Inside a fuse switch a bevel wheel turns the contact rotors, but the sheet wall it runs in is only 1.5 mm thick; this carrier steadies the wheel's inner end from the sleeve that crosses its axis. Measured from the crossing of the two axes, the zinc sleeve is 15.1 mm across at 9.6 mm toward the front and tapers to 14.8 mm at 7 mm toward the rear; the zinc wheel lies to the right, with its inner face at 9.6 mm and a 10.1 to 10.2 mm bore up to 15.5 mm, and a rotor's dogs end at 15.7 mm; the wall bears the wheel from 17.5 to 18.9 mm; a pinion on the sleeve starts 9.6 mm in front. The sleeve swings 150° inside the carrier and the wheel 50° on it, and the hardest strike, an estimated 25 N m at 12.8 mm tooth radius, presses the wheel sideways with 2 kN; 20,000 a year.

A wheel held only in a 1.5 mm wall would tilt under its tooth load. The carrier gives it a second bearing: a ring on the sleeve with a 10 mm trunnion that reaches 5.7 mm into the wheel's bore.

The ring is 16.5 mm long, so it sits squarely on the sleeve, and its wall is nearly 2 mm. A flat shoulder at 9.5 mm stops the wheel from moving inward, and the ring's front face lies 0.1 mm behind the pinion. The trunnion ends at 15.3 mm, 0.4 mm short of the rotor's dogs.

Both neighbours are zinc, so glass-filled nylon keeps zinc from rubbing on zinc. The ring can swing on the sleeve, so trunnion and wheel carry the 2 kN as one beam from the sleeve's axis to the middle of the wall, 18.2 mm away. The teeth meet 12.8 mm out, so the sleeve takes 2,000 × 5.4 / 18.2 = 590 N, which bends the trunnion at the shoulder at 590 × 9.5 / 88 = 64 MPa; wear and strike life are to be tested.

The trunnion is cored to 5.6 mm, which leaves a moulded wall of 2.2 mm. The ring's bore tapers with the sleeve and releases lengthwise.

CAD program (OpenSCAD, mm):

```openscad
// Wheel carrier. Rides on the sleeve; its trunnion is the wheel's inner bearing, and its shoulder keeps the wheel in the wall

$fn = 96;

AXIS = 37;  // rotor axis off the mounting plate
DRAFT = 0.5;
DOG_H = 3.3;
SHAFT_X = -19;
RIGHT = -SHAFT_X;
TOE = 9.6;
TRUNNION_R = 5;
SLEEVE_R = 7.6;
CARRIER_Z = 30;
eps = 0.01;

// A cone of radius r at its base, that narrows with the draft on the way up.
module drafted_circle(r, h) {
    // a flat of the circle, not a corner, faces the toe
    rotate([0, 0, 180 / $fn])
        cylinder(h = h, r1 = r, r2 = r - h * tan(DRAFT));
}

// A block from x = 0 to x, y to either side, with draft on its outer faces.
module drafted_span(x, y, h) {
    d = h * tan(DRAFT);
    linear_extrude(height = h, scale = [(x - d) / x, (y - d) / y])
        translate([0, -y])
            square([x, 2 * y]);
}

module shoulder(h) {
    drafted_circle(TOE - 0.1, h, $fn = 192);
    drafted_span(TOE - 0.1, TRUNNION_R + 1, h);
}

module carrier() {
    difference() {
        union() {
            shoulder(TOE - 0.1);
            mirror([0, 0, 1])
                shoulder(AXIS - CARRIER_Z);
            rotate([0, 90, 0])
                cylinder(h = RIGHT - DOG_H - 0.4, r = TRUNNION_R);
        }
        translate([TOE, 0, 0])
            rotate([0, 90, 0])
                cylinder(h = RIGHT, r = TRUNNION_R - 2.2);
        // the sleeve's bore narrows on the way down
        translate([0, 0, TOE])
            mirror([0, 0, 1])
                drafted_circle(SLEEVE_R + 0.05, TOE + AXIS - CARRIER_Z + eps, $fn = 192);
    }
}

carrier();
```
